In a drone's motor, two small ball bearings carry one shaft, and a clip and washer below draw the rotor's stack together. Something must pass that load from one inner ring to the other, so that the balls are not squeezed.

- Shaft: 3.99 mm, sliding.
- Bearings: 4 × 9 × 4 mm. Inner rings are 5.6 mm outside; outer rings begin at 5.9 mm. The outer rings sit on shoulders 9.5 mm apart.
- The housing's bore between the bearings is 7.6 mm.
- Axial load: up to 30 N of propeller lift. Speed: up to 6,000 rpm, turning with the shaft.
- It goes in loose, before the second bearing.
- 480 a year.

The length decides whether this piece works. It is 9.5 mm, equal to the distance between the outer rings' shoulders, so both rows of balls run without being forced together or apart.

The outside is 5.6 mm, the same as the inner rings. It therefore stays off the outer rings and leaves 1 mm all round in the housing. The bore is 4.1 mm, which slides over the shaft with 0.11 mm to spare.

A 0.15 mm chamfer takes the burr off each outer edge and still leaves a ring from 4.1 to 5.3 mm to bear on, about 8.9 mm². At 30 N that is 3.4 MPa, so strength does not choose the material. Aluminium 6061 is light and quick to turn from drawn rod.

The model, in build123d:

```python
"""Bearing spacer."""

from build123d import *

EDGE = 0.3  # lead-in chamfers
POST_Z = 16.5
BEARING_W = 4
BEARING_Z = (-1, POST_Z - BEARING_W)
BEARING_GAP, SHAFT_CLEAR = BEARING_Z[1] - BEARING_Z[0] - BEARING_W, 4.1  # a spacer between the inner rings keeps the clip's load off the balls
SHIM_D = 5.6
UP = (Align.CENTER, Align.CENTER, Align.MIN)
CUT = Mode.SUBTRACT
outside = SHIM_D
bore = SHAFT_CLEAR
length = BEARING_GAP
edge = EDGE / 2

with BuildPart() as sleeve:
    Cylinder(outside / 2, length, align=UP)
    chamfer(sleeve.edges().filter_by(GeomType.CIRCLE), edge)
    Cylinder(bore / 2, length, align=UP, mode=CUT)

result = sleeve.part
```
